The block is the head of a termite robot's arm. It holds camera, lamp and injecting probe, and rolls 45° each way.
- Datum: centre of the back face, on the roll axis; x left, y up.
- Pivot: an M3 screw through a 6 mm sleeve, on the axis from behind.
- Roll drive: ball on an M2 screw at x -11.6, y 2.9; its 6.5 mm stem stands 16.5 mm ahead of the datum.
- Camera: 16 mm across, on the axis, its lead leaving sideways with the plug on.
- Lamp: 19.8 x 5.8 mm, above the lens; its plug needs a 5.8 mm hole.
- Probe: 3 mm tube at x 13.5, y 13.5, fed from behind by an M8 x 1 elbow with a 4.5 mm stud. A 3 x 1.5 mm O-ring and a loose follower, 6.9 mm across and 2.8 mm long, seal it.
- 3 bar; 5 N push on the probe. 20 a year.

Everything meets in one small body with a pressure port, so I mill it from 6061: 38 x 38 x 18 mm.

The probe's gland is cut from behind, all in line. It has an M8 x 1 port, a 7 mm bore to 7.5 mm depth for the follower, a 5.3 mm seat for the O-ring, and a 3.1 mm bore on to the front. Round a 3 mm tube the seat leaves 1.15 mm for a 1.5 mm ring: 23% squeeze. Pressure pushes the tube out with only 7.1 mm² × 0.3 MPa = 2.1 N, so one M3 set screw from the side holds it.

The camera's bore ends 9 mm behind the front face, and a set screw holds the camera in it. That leaves 9 mm behind it for the pivot's M3 thread. A pocket open to the front and left lets the camera go in with its lead and plug on. The lamp's pocket ends 7 mm behind the front face, with a 5.8 mm hole through its floor. A 1.5 mm deep recess leaves a rim round the front.

CAD program (FreeCAD, mm):

```python
"""Camera block."""

import math
import FreeCAD as App
import Part
from FreeCAD import Vector

X = Vector(1, 0, 0)
Z = Vector(0, 0, 1)
EDGE = 0.3  # lead-in chamfer
COARSE = {2: 0.4, 2.5: 0.45, 3: 0.5, 4: 0.7, 5: 0.8, 6: 1}
CAMERA_BLOCK = 38
CAMERA_BLOCK_T = 18
RIM = 2.5
RIM_DEPTH = 1.5
CAMERA_D = 16
CAMERA_DEPTH = 9
CAMERA_LEAD_WAY = (-5, -14, -6.5)  # open to the front and the left, so the camera goes in with its lead on: from x, and between two y
LAMP_SIZE = (20, 6)
LAMP_Y = 12.5  # above the lens, where it shines over the roll servo
LAMP_LEAD_X = 4
LAMP_LEAD_D = 5.8  # passes the lamp's plug
LAMP_DEPTH = 7
CRANK = 12
CRANK_ANGLE = 166  # the rod meets the crank at 45 degrees or more over the whole roll
PROBE_D = 3
PROBE_AT = 13.5
PIN_HOLE = (1.5, 16, 12)  # in the block's right side: diameter, height, and distance from the back
PORT_D, PORT_PITCH = 8, 1  # M8 x 1
PORT_THREAD = 6
PORT_DEPTH = 7.5
SEAT_D = 5.3
SEAT_LENGTH = 2.2
PROBE_BORE = PROBE_D + 0.1


def polar(radius, angle):
    return radius * math.cos(math.radians(angle)), radius * math.sin(math.radians(angle))


def plate(outline, z, thickness):
    """A plate on z with rounded corners; outline is (x0, x1, y0, y1, radius)."""
    x0, x1, y0, y1, radius = outline
    box = Part.makeBox(x1 - x0, y1 - y0, thickness, Vector(x0, y0, z))
    return box.makeFillet(radius, [e for e in box.Edges if e.BoundBox.ZLength > thickness / 2])


def rod(diameter, z0, z1, at=(0, 0)):
    return Part.makeCylinder(diameter / 2, z1 - z0, Vector(*at, z0))


def core_depth(d, depth):
    """A blind thread is drilled three pitches deeper than it is tapped."""
    return depth + 3 * COARSE[d]


def drilled(at, along, d, depth, kind="plain"):  # kind: plain, tapped, blind
    hole = Part.makeCylinder(d / 2, depth, Vector(*at), along)
    if kind == "blind":
        core = Part.makeCylinder((d - COARSE[d]) / 2, core_depth(d, depth), Vector(*at), along)
        hole = hole.fuse(core).removeSplitter()
    return hole


def lead_in(diameter, z):
    """Chamfers the mouth of a bore that opens upward at z."""
    return Part.makeCone(diameter / 2, diameter / 2 + EDGE, EDGE, Vector(0, 0, z - EDGE))


BLOCK_HALF, RECESS_Z = CAMERA_BLOCK / 2, CAMERA_BLOCK_T - RIM_DEPTH
CAMERA_Z, LAMP_Z = CAMERA_BLOCK_T - CAMERA_DEPTH, CAMERA_BLOCK_T - LAMP_DEPTH
CAMERA_OUTLINE = (-BLOCK_HALF, BLOCK_HALF, -BLOCK_HALF, BLOCK_HALF, 2)
CAMERA_RECESS = (RIM - BLOCK_HALF, BLOCK_HALF - RIM, RIM - BLOCK_HALF, BLOCK_HALF - RIM, 2.5)
LAMP_POCKET = (-LAMP_SIZE[0] / 2, LAMP_SIZE[0] / 2, LAMP_Y - LAMP_SIZE[1] / 2, LAMP_Y + LAMP_SIZE[1] / 2, 2.5)
LEAD_POCKET, LEAD_Z = (CAMERA_LEAD_WAY[0], BLOCK_HALF + 4, *CAMERA_LEAD_WAY[1:], 2.5), CAMERA_Z + 1
CRANK_AT, SET_SCREW_Z = polar(CRANK, CRANK_ANGLE), CAMERA_Z + 4
PORT_AT, PORT_CORE, SEAT_FLOOR = (PROBE_AT, PROBE_AT), PORT_D - PORT_PITCH, PORT_DEPTH + SEAT_LENGTH
PROBE_HOLE = drilled((*PORT_AT, 0), Z, PROBE_BORE, RECESS_Z)
CAMERA_FACE_HOLES = [drilled((*CRANK_AT, RECESS_Z), -Z, 2, 5.5, "blind"),
                     drilled((LAMP_LEAD_X, LAMP_Y, LAMP_Z), -Z, LAMP_LEAD_D, LAMP_Z)]
CAMERA_SIDE_HOLES = [drilled((0, 0, 0), Z, 3, 6, "blind"),
                     drilled((-BLOCK_HALF, *PIN_HOLE[1:]), X, PIN_HOLE[0], 2),
                     drilled((BLOCK_HALF, 0, SET_SCREW_Z), -X, 3, BLOCK_HALF - CAMERA_D / 2 + 1, "tapped"),
                     drilled((BLOCK_HALF, PROBE_AT, SET_SCREW_Z), -X, 3, BLOCK_HALF - PROBE_AT, "tapped")]

block = plate(CAMERA_OUTLINE, 0, CAMERA_BLOCK_T)
cuts = [
    plate(CAMERA_RECESS, RECESS_Z, RIM_DEPTH),
    plate(LAMP_POCKET, LAMP_Z, LAMP_DEPTH),
    plate(LEAD_POCKET, LEAD_Z, CAMERA_BLOCK_T),
    rod(CAMERA_D, CAMERA_Z, CAMERA_BLOCK_T),
    lead_in(CAMERA_D, RECESS_Z),
]
for diameter, depth in ((PORT_D, PORT_THREAD), (PORT_CORE, PORT_DEPTH), (SEAT_D, SEAT_FLOOR)):
    cuts.append(rod(diameter, 0, depth, PORT_AT))
cuts.append(Part.makeCone(SEAT_D / 2 + EDGE, SEAT_D / 2, EDGE, Vector(*PORT_AT, PORT_DEPTH)))
cuts += [PROBE_HOLE, *CAMERA_FACE_HOLES, *CAMERA_SIDE_HOLES]
for tool in cuts:
    block = block.cut(tool)

result = block.removeSplitter()
Part.show(result)
```
